One small geared motor of a kalimba-playing robot has to stand higher than the lid it is mounted on. Design the block beneath it.

The datum is the motor's fixing point, projected down to the lid. X runs across the deck and Y rearward.

- The motor's flat foot rests 22 mm above the lid. It has a 4.2 mm hole at the datum and must be able to shift 0.8 mm each way before it is fixed.
- The motor is 28 mm across. Glue will bond its underside to the block over a patch 14 mm wide, from 4 to 11 mm toward -X of the datum.
- A 4 mm deck lies on the lid round the block. Its opening will be cut to suit. The deck ends at Y 11.5.
- In use the motor is pushed upward by 2 N, 18 mm to the side of its fixing.
- Indoors. One block a year.

This is a plain spacer with a screw hole, so I saw it from MDF strip and drill it once. Its height is 22 mm, which is a stock board thickness. The screw then enters the board's face and not its edge, where MDF splits easily.

The plan is 32 x 30 mm. It reaches 13.8 mm to the -X side of the fixing, which covers the glue patch, and it ends flush with the deck's rear edge.

The pilot hole is 1.8 mm across and 13 mm deep, for a 2.5 x 12 mm wood screw. In the foot's 4.2 mm hole that screw leaves 0.85 mm each way for setting. The working load makes 2·18 = 36 N mm. If the glue did nothing, the foot would tip about its far edge, 3.5 mm from the screw, which would feel 2 + 36/3.5 = 12 N. Its 11 mm of thread hold that easily.

The part in CadQuery (millimetres):

```python
"""Riser. Its origin is the middle of its underside, Z up; the brief's datum, under the screw, is at X -2.2, Y 3.5. The plate is the deck."""

import math
import cadquery as cq

BOX_H = 80
PLATE_L = 164
PLATE_T = 4
PLATE_TOP = BOX_H + PLATE_T
RISER_L, RISER_W, RISER_H = 32, 30, 22
RISER_AT = (-1, PLATE_L - RISER_W / 2)
SEAT_H = 11
BODY_H = 20
BODY_TOP = PLATE_TOP + BODY_H
BAR_Y = 77.5
BAR_D = 8
TINE_W = 4.2
TINE_T = 0.91
TINE_PITCH = 9
TINE_RISE = 9
TIP_FACET = {"D5": 2}  # this tine meets its wheel askew, and only so much of its width is cut that way
BAR_Z = BODY_TOP + 2 * TINE_T + BAR_D / 2
VEE_Z = BAR_Z - (BAR_D + TINE_T) / 2 / math.cos(math.radians(TINE_RISE))
TINES = {
    "D5": (-2, 91, 14, [(23, TINE_RISE), (15.5, 58), (6.7, 0)]),
    "D4": (0, 90, 16, [(47, TINE_RISE), (10.4, -8)]),
    "A4": (2, 86, 15, [(27, TINE_RISE), (13, 48), (9.6, 12)]),
    "F4": (1, 269, 12, [(13, TINE_RISE), (30, 25), (10.7, 9)]),
    "E4": (-1, 262, 15.5, [(39, TINE_RISE), (15.6, 1)]),
}
WHEEL_D = 24
WHEEL_T = 4
CAN_D = 28
SHAFT_OFFSET = 8
SHAFT_L = 10
EAR_PITCH = 35
EAR_T = 0.8
EAR_BEND = 0.4  # the lower ear is bent forward with pliers, from the can's rim on, at this inside radius
FOOT_DROP = CAN_D / 2 + EAR_BEND + EAR_T  # its sole, under the can's centre
FOOT_HOLE = EAR_BEND + (EAR_PITCH - CAN_D) / 2 - math.pi / 2 * (EAR_BEND + EAR_T / 3)  # its hole, before the face
EAR_PILOT_D, EAR_PILOT = 1.8, 13
SERVO_L = 40
SERVO_AXIS = 10
HUB_TOP = {"near servo": 12.5, "far servo": 15.5}  # the two are of different makes
SERVO_Z = BOX_H + SEAT_H + SERVO_L - SERVO_AXIS


class Motor:
    def __init__(self, z, heading, side, tooth, slip, stroke, overlap, tine):
        self.z = z
        self.heading = heading
        self.side = side
        self.tooth = tooth
        self.slip = slip
        self.stroke = stroke
        self.overlap = overlap
        self.tine = tine


AXES = {
    "near servo": Motor(SERVO_Z, 50, -1, -15, 9, 1, 0.35, "D5"),  # the stiffest tine, met askew, is plucked lightly
    "rear stepper": Motor(BOX_H + RISER_H + FOOT_DROP, -6, -1, 0, -36, -1, 0.6, "D4"),
    "far servo": Motor(SERVO_Z, 186, 1, 13, 7, 1, 0.55, "A4"),
    "far stepper": Motor(BODY_TOP + FOOT_DROP, 193, -1, 22, 15, 1, 0.3, "F4"),  # its tine is met nearly level, at the tooth's full lever, so it is set shallow
    "near stepper": Motor(BODY_TOP + FOOT_DROP, -13, 1, 19, -44, -1, 0.6, "E4"),
}
PLUCKED_BY = {motor.tine: motor for motor in AXES.values()}
STEPPERS = ["rear stepper", "far stepper", "near stepper"]


def leg(length, slope):
    """A straight piece of a tine, at a slope in degrees."""
    angle = math.radians(slope)
    return cq.Vector(length * math.cos(angle), 0, length * math.sin(angle))


def tine_corners(note):
    """The middle line of a tine, from its tail through the V to its tip."""
    tail, legs = TINES[note][2:]
    corners = [leg(tail, 180 - TINE_RISE), cq.Vector(0, 0, 0)]
    for length, slope in legs:
        corners.append(corners[-1] + leg(length, slope))
    return corners


def tine_frame(note):
    """On the plate: the corner of a tine's V, with x along the tine."""
    place, heading = TINES[note][:2]
    return cq.Location(cq.Vector(place * TINE_PITCH, BAR_Y, VEE_Z), cq.Vector(0, 0, 1), heading)


def tip_frame(note):
    """In a tine: the end of its middle line, with x along the last leg."""
    return cq.Location(tine_corners(note)[-1], cq.Vector(0, 1, 0), -TINES[note][3][-1][1])


def tip_edge(note):
    """The two ends of the edge that the teeth meet, in the tip's frame: the one that is set back, then the foremost."""
    skew = (PLUCKED_BY[note].heading - TINES[note][1]) % 180 - 90
    side, across = math.copysign(1, skew), TIP_FACET.get(note, TINE_W)
    return (
        cq.Vector(-across * math.tan(math.radians(abs(skew))), side * TINE_W / 2, 0),
        cq.Vector(0, side * (TINE_W / 2 - across), 0),
    )


def wheel_offset(axis):
    """From a stepper's face or a servo's lugs to the back of its wheel."""
    return SHAFT_L - WHEEL_T if axis in STEPPERS else HUB_TOP[axis]


def motor_frame(axis):
    """On the plate, where the teeth overlap the tine: z along the shaft, from the stepper's face or the servo's lugs. A stepper's x points to its tine; a servo's y points up."""
    motor = AXES[axis]
    back, front = tip_edge(motor.tine)
    middle = (back + front) * 0.5 + cq.Vector(0, 0, -motor.stroke * TINE_T / 2)
    x, y, z = (tine_frame(motor.tine) * tip_frame(motor.tine) * cq.Location(middle)).toTuple()[0]
    along = wheel_offset(axis) + min(WHEEL_T, (back - front).Length) / 2
    beside = math.sqrt((WHEEL_D / 2 - motor.overlap) ** 2 - (z - motor.z) ** 2) + SHAFT_OFFSET * (axis in STEPPERS)
    shaft = cq.Plane(
        origin=(-along, -motor.side * beside, 0),
        xDir=(0, motor.side if axis in STEPPERS else 1, 0),
        normal=(1, 0, 0),
    )
    return cq.Location(cq.Vector(x, y, motor.z), cq.Vector(0, 0, 1), motor.heading) * cq.Location(shaft)


def foot_screw(axis):
    """X and Y on the plate of the screw through a stepper's bent ear."""
    return (motor_frame(axis) * cq.Location(cq.Vector(0, 0, FOOT_HOLE))).toTuple()[0][:2]


def riser_pilot():
    x, y = foot_screw("rear stepper")
    return x - RISER_AT[0], y - RISER_AT[1]


riser = (
    cq.Workplane("XY")
    .box(RISER_L, RISER_W, RISER_H, centered=(True, True, False))
    .faces(">Z")
    .workplane(origin=(0, 0, RISER_H))
    .pushPoints([riser_pilot()])
    .hole(EAR_PILOT_D, EAR_PILOT)
)

result = riser
```
